- Front of a sealed outdoor camera housing; 150 a year.
- Datum: x from the middle, y up from the tilt axis, z = 0 on the front face.
- Housing: 200 wide, y = 92 to 203, corners R12, wall 3.5. Ribs inside it reach in to x = ±93 at y = 135 and 175. A 1 mm rubber gasket lies on its end. Four M4 tie rods from behind at (±88, 103) and (±40, 193).
- Window: half-round glass, R85 about (0, 107), 3 thick, on 1 mm tape; its straight edge lies at y = 103, and a 23 mm radius is left out round the centre.
- Zoom lens, 46 mm, at (-42, 143). Germanium disc, 44 x 3, at (42, 143), let into the glass.
- Lamps of 25.9 mm behind 33 x 3 filters, at (±78, 181).
- Wiper motor behind (0, 107): 6 mm shaft, O-ring 6 x 1.5, M3 button-head screws from the front at x = ±8.5, on bonded seals 7.5 x 1. The wiper's hub turns 3 mm above the face.
- Torque: 0.5 N m peak.

Glass, germanium, filters, motor and tie rods all need seats in fixed relation, so one plate carries them. It is milled from 6061-T6 on both sides and powder-coated. The lamps' 26 mm bores, the O-ring's bore and the threads are masked: 0.08 mm of powder on the wall would leave 25.84 mm for lamps of 25.9.

The window's recess is 4 mm deep: 3 of glass and 1 of tape. The glass ends flush, and the wiper meets no step. Behind it a 3 mm web stays as a ledge. Its 38 mm port leaves 3 mm all round under the germanium, and the zoom lens gets a 50 mm port. Behind the web the plate is pocketed out.

Round the wiper's axis the metal stays 18 mm thick. The motor bolts to its back, and the O-ring sits there in a bore 2 mm deep. The M3 heads and their seals lie in seats 3 mm deep, clear of the wiper.

A rim 12 mm thick lies on the housing's end, with the gasket between. A 6 mm spigot enters it with 0.4 mm of play and centres the plate. The shallow chin below carries nothing.

The model, in build123d:

```python
"""Face plate. z points forward from its front face; x runs from the middle, y up from the tilt axis."""

import math
from build123d import *

ARM_TOP = 86
CRADLE_T = 6
HEAD_W, HEAD_BOTTOM, HEAD_TOP, HEAD_R, HEAD_WALL = 200, ARM_TOP + CRADLE_T, 203, 12, 3.5
FACE_T = 12
SPIGOT = 6
TIE_RODS = [(-88, 103), (88, 103), (-40, 193), (40, 193)]
WIPER_Z, PANE_R, PANE_HUB, PANE_DROP, PANE_T = 107, 85, 23, 4, 3
EYES, EYE_D = [(-78, 181), (78, 181)], 33
ZOOM_AT = (-42, 143)
THERMAL_AT = (42, 143)
PORTS = {ZOOM_AT: 50, THERMAL_AT: 38}  # in the web that bears pane and germanium
WIPER_SCREWS, WIPER_SCREW_SEAT = [(-8.5, 0), (8.5, 0)], 3  # of its motor, and how deep their bonded seals lie
DOWN = (Align.CENTER, Align.CENTER, Align.MAX)
PITCH = {2: 0.4, 2.5: 0.45, 3: 0.5, 4: 0.7, 5: 0.8, 6: 1, 8: 1.25, 10: 1.5, 12: 1.5}
CLEAR = {2: 2.4, 2.5: 2.9, 3: 3.4, 4: 4.5, 5: 5.5, 6: 6.6, 8: 9}
DRILL_POINT = 140


def tan(degrees):
    return math.tan(math.radians(degrees))


def outline(points, inset=0):
    """A face through corners (x, y) or (x, y, radius), drawn in by inset all round."""
    with BuildSketch(mode=Mode.PRIVATE) as sketch:
        flat = [p[:2] for p in points]
        clockwise = sum(a[0] * b[1] - b[0] * a[1] for a, b in zip(flat, flat[1:] + flat[:1])) < 0
        Polygon(*(flat[::-1] if clockwise else flat), align=None)
        for x, y, *radius in points:
            if radius and radius[0]:
                fillet(sketch.vertices().sort_by_distance((x, y, 0))[0], radius[0])
        if inset:
            offset(amount=-inset, kind=Kind.INTERSECTION)
    return sketch.sketch


def turned(profile):
    """A solid of revolution about z through (diameter, z) or (diameter, z, radius)."""
    with BuildPart(mode=Mode.PRIVATE) as part:
        with BuildSketch(Plane.XZ):
            add(outline([(d / 2, *rest) for d, *rest in profile]))
        revolve(axis=Axis.Z)
    return part.part


def facing(at, way, x=None):
    """A place at a point, its z pointing along way."""
    return Location(Plane(origin=at, z_dir=way, x_dir=x))


def level(points, z, way=1):
    """Places on a level face that looks up (1) or down (-1)."""
    return [facing((x, y, z), (0, 0, way)) for x, y in points]


def around(at, points):
    return [(at[0] + x, at[1] + y) for x, y in points]


def drill(seats, d, depth):
    """Flat-ended or through holes, sunk from each seat against its z."""
    with Locations(*seats):
        Cylinder(d / 2, depth, align=DOWN, mode=Mode.SUBTRACT)


def tap(seats, d, depth):
    """Blind threads, each over a core hole three pitches deeper."""
    core = round(d - PITCH[d], 1)
    floor = -depth - 3 * PITCH[d]
    hole = turned([(0, 0), (d, 0), (d, -depth), (core, -depth), (core, floor), (0, floor - core / 2 / tan(DRILL_POINT / 2))])
    with Locations(*seats):
        add(hole, mode=Mode.SUBTRACT)


def head_outline(inset):
    half = HEAD_W / 2 - inset
    return outline([(x, z, HEAD_R - inset) for x, z in ((-half, HEAD_BOTTOM + inset), (half, HEAD_BOTTOM + inset), (half, HEAD_TOP - inset), (-half, HEAD_TOP - inset))])


def pane_outline(grow, radius):
    """The half-round pane about the wiper's axis, grown all round."""
    with BuildSketch(mode=Mode.PRIVATE) as pane:
        Circle(PANE_R + grow)
        Circle(PANE_HUB - grow, mode=Mode.SUBTRACT)
        split(bisect_by=Plane((0, -PANE_DROP - grow, 0), z_dir=(0, 1, 0)), keep=Keep.TOP)
        fillet(pane.vertices().group_by(Axis.Y)[0], radius)
    return pane.sketch


def spigot_outline():
    """What enters the housing, clear of its ribs."""
    with BuildSketch(mode=Mode.PRIVATE) as spigot:
        add(head_outline(HEAD_WALL + 0.4))
        add(outline([(-92.6, 0), (92.6, 0), (92.6, 300), (-92.6, 300)]), mode=Mode.INTERSECT)
    return spigot.sketch


recess, depth = PANE_T + 1, FACE_T + SPIGOT
with BuildPart() as face:
    with BuildSketch():
        add(head_outline(0))
    extrude(amount=-FACE_T)
    with BuildSketch(Plane.XY.offset(-FACE_T)):  # the chin
        with BuildLine():
            lip = ThreePointArc((-80, HEAD_BOTTOM + 1), (0, HEAD_BOTTOM - 17), (80, HEAD_BOTTOM + 1))
            Line(lip @ 1, lip @ 0)
        make_face()
    extrude(amount=FACE_T - recess)
    with BuildSketch(Plane.XY.offset(-FACE_T)):
        add(spigot_outline())
    extrude(amount=-SPIGOT)
    for grow, start, end in ((1, 0, recess), (-3, recess + 3, depth)):  # the pane's recess, and a pocket behind its web
        with BuildSketch(Plane.XY.offset(-start)):
            with Locations((0, WIPER_Z)):
                add(pane_outline(grow, 3.2))
        extrude(amount=start - end, mode=Mode.SUBTRACT)
    for at, d in PORTS.items():
        drill(level([at], 0), d, depth)
    drill(level(EYES, 0), EYE_D + 2, recess)
    drill(level(EYES, 0), EYE_D - 7, depth)
    drill(level([(0, WIPER_Z)], 0), 6.3, depth)
    drill(level([(0, WIPER_Z)], -depth, -1), 8.4, 2)  # O-ring 6 x 1.5
    drill(level(around((0, WIPER_Z), WIPER_SCREWS), 0), CLEAR[3], depth)
    drill(level(around((0, WIPER_Z), WIPER_SCREWS), 0), 8, WIPER_SCREW_SEAT)
    tap(level(TIE_RODS, -depth, -1), 4, 9)

result = face.part
```
